- The piece is the removable end journal of a rocking shaft in a pallet truck's lift.
- Datum: the shaft's end face, with distances positive outward.
- Inward, the shaft has a 25 mm reamed hole, 48 mm deep. A 6 mm cross hole passes through the shaft at −30 mm.
- Outward, a plain bush of 25 mm bore runs from +2.25 to +18.75 mm in a fixed lug.
- A fixed plate stands at +92 mm. The piece must go in and come out between lug and plate, pulled from its outer end only.
- It turns with the shaft, 44° per lift, under up to 14 kN across its axis.
- Dry, indoor; a fitter may need to remove it after years of service.
- 400 a year.

Between bush and plate there are 73 mm, so the pin may be no longer than that. At 65 mm it sits 45 mm deep in the shaft and projects 20 mm, just past the bush.

The load acts at the middle of the bush, 10.5 mm from the shaft's face. Bending is 14,000 × 10.5/1534 = 96 MPa, comfortable for heat-treated 42CrMo4, which also resists wear in the bush.

The diameter is 24.95 mm, free to slide into both the shaft and the bush. A 6 mm cross hole, 15 mm from the inner end, lines up with the shaft's and takes a spring pin that makes the two turn together. An M8 thread, 16 mm deep in the outer end, lets a screw draw the pin out. Both ends are chamfered 0.8 mm to enter easily. The pin is turned, drilled and zinc plated.

CAD program (build123d, mm):

```python
"""Crank pin. z = 0 is its inner end and z points outward; the shaft's end face lies at z = 45."""

from collections import namedtuple
from build123d import *

CRANK_HALF = 280
PIN_PLAY = 0.05
X = Vector(1, 0, 0)
Z = Vector(0, 0, 1)
PITCH = {3: 0.5, 4: 0.7, 5: 0.8, 6: 1, 8: 1.25, 10: 1.5, 12: 1.75, 16: 2}
Bore = namedtuple("Bore", "at along d depth kind blind sink pitch", defaults=("drill", False, 0, 0))  # kind: drill, tap or ream


def outline(points, holes=(), plane=Plane.XY):
    """A polygon of (x, y) or (x, y, corner radius), less round holes (x, y, d)."""
    with BuildSketch() as sketch:
        Polygon(*[p[:2] for p in points], align=None)
        for p in points:
            if len(p) > 2 and p[2]:
                fillet(sketch.vertices().sort_by_distance((*p[:2], 0))[0], p[2])
        for x, y, d in holes:
            with Locations((x, y)):
                Circle(d / 2, mode=Mode.SUBTRACT)
    return plane * sketch.sketch


def turned(profile):
    """The half section (r, z) of a round piece."""
    return outline(profile, plane=Plane.XZ)


def core(hole):
    """Diameter and depth of the drill that makes a hole."""
    if hole.kind == "tap":
        pitch = hole.pitch or PITCH[hole.d]
        return round((hole.d - pitch) * 10 + 0.01) / 10, hole.depth + 3 * pitch * hole.blind
    return (hole.d - 0.2, hole.depth + 0.5 * hole.blind) if hole.kind == "ream" else (hole.d, hole.depth)


def bore(holes, above=0):
    """Cuts machined holes: blind ones end in the drill's point. On a hollow face the cut begins above the mouth."""
    tools = []
    for hole in holes:
        r, (d, deep) = hole.d / 2, core(hole)
        mouth = [(hole.sink / 2, 0), (r, hole.sink / 2 - r)] if hole.sink else [(r, -above)]
        floor = [(d / 2, hole.depth)] * (d < hole.d) + [(d / 2, deep)] * (deep > hole.depth) + [(0, deep + 0.3 * d)] if hole.blind else [(0, hole.depth)]
        section = Face(Wire.make_polygon([(a, 0, b) for a, b in [(0, -above), *mouth, (r, hole.depth), *floor]]))
        tools.append(Plane(hole.at, z_dir=hole.along) * Solid.revolve(section, 360, Axis.Z))
    add(tools, mode=Mode.SUBTRACT)


def down(spots, top, d, depth, kind="drill", **more):
    return [Bore((x, y, top), -Z, d, depth, kind, **more) for x, y in spots]


STUB_IN = 45
STUB_PIN_X = CRANK_HALF - 30


def plain_profile(d, length):
    r = (d - PIN_PLAY) / 2
    return [(0, 0), (r - 0.8, 0), (r, 0.8), (r, length - 0.8), (r - 0.8, length), (0, length)]


STUB_L = STUB_IN + 20
STUB_PROFILE = plain_profile(25, STUB_L)
STUB_HOLES = [Bore((-12.5, 0, STUB_PIN_X - CRANK_HALF + STUB_IN), X, 6, 25)]
STUB_PULLER = down([(0, 0)], STUB_L, 8, 16, "tap", blind=True)  # a screw draws the pin out
profile = STUB_PROFILE
holes = STUB_HOLES + STUB_PULLER

with BuildPart() as piece:
    revolve(turned(profile), Axis.Z)
    if holes:
        bore(holes)

result = piece.part
```
